A spring-loaded arm on top of a mower's deck presses a belt pulley against the slack side of the blade belt. From its pivot, seen from above, in mm: the pivot hub has a 36 spigot; the pulley's stud has a 20 spigot at (108, −45); an ear on the arm, whose hook hole is at (88, 145), is pulled toward −x by 450 N. A screw head of 13 mm diameter, fixed to the deck at radius 95 and 30 degrees from x, must end the swing at 10 degrees anticlockwise and 8 degrees back. Only 9.5 mm lie between deck and pulley. The belt pushes on the stud with about 555 N. 500 a year, in dust and heat under the engine.

The arm is a balance: the spring makes 450 N × 145 mm = 65 N·m, and the belt's 555 N answers at about 117 mm, the distance of the stud. Everything must fit in 9.5 mm of height, so a flat plate is the natural form. I take 6 mm S355, which leaves 3.5 mm to share between deck and pulley.

The outline is a band stretched round three circles, with radii of 28 mm at the hub, 20 mm at the stud and 15 mm under the spring's ear. This filled triangle carries the load from spring to stud directly, and is stiff where two separate fingers would spread.

The filled middle also holds the stop. A curved slot, 13.4 mm wide on a 95 mm radius, runs round the screw head and ends the swing at both limits, so no extra stop pieces are needed.

Laser cutting makes slot and outline together. The holes for hub and stud are 0.2 mm over their spigots, which are welded in.

The part in OpenSCAD (millimetres):

```openscad
// Idler arm. The pivot is the origin.

$fn = 96;

CRANK_EYE_R = 15;
CRANK_HUB_R = 28;
CRANK_HUB_D = 36;
LUG_T = 6;
IDLER_ARM = [108, -45];
SPRING_ARM = [100, 145];
IDLER_SWING = [-8, 10];  // back to lay the belt on, and forward as it wears
// a screw head in a curved slot ends the swing
PEG_R = 95;
PEG_ANGLE = 30;
PEG_SLOT = 13.4;
STUD_SPIGOT = 20;

eps = 0.01;

function polar(r, a) = r * [cos(a), sin(a)];

// A round-ended slot of width w, its centreline on radius r from angle a to b.
module arc_slot(r, a, b, w) {
    n = $fn / 2;
    polygon(concat(
        [for (i = [0:n]) polar(r + w / 2, a + (b - a) * i / n)],
        [for (i = [1:n - 1]) polar(r, b) + polar(w / 2, b + 180 * i / n)],
        [for (i = [0:n]) polar(r - w / 2, b + (a - b) * i / n)],
        [for (i = [1:n - 1]) polar(r, a) + polar(w / 2, a + 180 + 180 * i / n)]
    ));
}

spare = (PEG_SLOT - 13) / 2 / PEG_R * 180 / PI;

difference() {
    linear_extrude(LUG_T)
        hull() {
            circle(CRANK_HUB_R);
            translate(IDLER_ARM) circle(20);
            translate(SPRING_ARM) circle(CRANK_EYE_R);
        }

    translate([0, 0, -eps])
        linear_extrude(LUG_T + 2 * eps) {
            circle(CRANK_HUB_D / 2 + 0.1);
            translate(IDLER_ARM) circle(STUD_SPIGOT / 2 + 0.1);
            arc_slot(PEG_R, PEG_ANGLE - IDLER_SWING[1] + spare,
                     PEG_ANGLE - IDLER_SWING[0] - spare, PEG_SLOT);
        }
}
```
